Two side frames of a tracked robot have to be held apart and kept from leaning. This is the plain tie between them, used once low in the belly and once high at the front. Nothing is bolted to it.

The rails it joins are mild steel box section, 40 x 40, parallel, with 602 between their inner faces. The tie meets them square and at the same height.

When the machine rocks on two corners, a track tries to twist its side frame about the fore-and-aft axis. Assume that one tie takes the whole couple, 395 N m, as steady bending from end to end. Wet salty sand falls on it. Quantity: 40 a year.

Constant bending along the whole length asks for the same section everywhere, so a plain length of tube is right. I take 40 x 40 x 2 in S235, the rails' own size. Its faces then line up with theirs and can be welded all round.

With the rounded corners counted, the section modulus is about 3,470 mm³. So 395 N m gives 114 MPa, about half of yield. A flat bar of the same weight and height, stood on edge, would have only about 1,960 mm³, and it would be far weaker still when one track pushes ahead of the other.

The saw cuts it square at 602. There are no holes: the welds close both ends against the rails, so no sand gets in. It is primed and powder coated with the finished frame.

CAD program (FreeCAD, mm):

```python
"""Cross member."""

import FreeCAD as App
import Part
from FreeCAD import Vector

HALF = 343
WALL_T = 2
TUBE = 40
TUBE_WALL = 2
RAIL_Y = HALF - WALL_T - TUBE / 2
FRAME_IN = RAIL_Y - TUBE / 2


def rounded_bar(size, radius, start, end):
    """A square bar along Y with rounded long edges."""
    bar = Part.makeBox(size, end - start, size, Vector(-size / 2, start, -size / 2))
    long_edges = [
        e for e in bar.Edges
        if abs(e.Vertexes[0].Point.y - e.Vertexes[1].Point.y) > 0.001
    ]
    return bar.makeFillet(radius, long_edges)


def box_tube(size, wall, start, end):
    """Feature: a length of square tube along Y."""
    outer = rounded_bar(size, 2 * wall, start, end)
    inner = rounded_bar(size - 2 * wall, wall, start, end)
    return outer.cut(inner)


result = box_tube(TUBE, TUBE_WALL, -FRAME_IN, FRAME_IN)
Part.show(result)
```
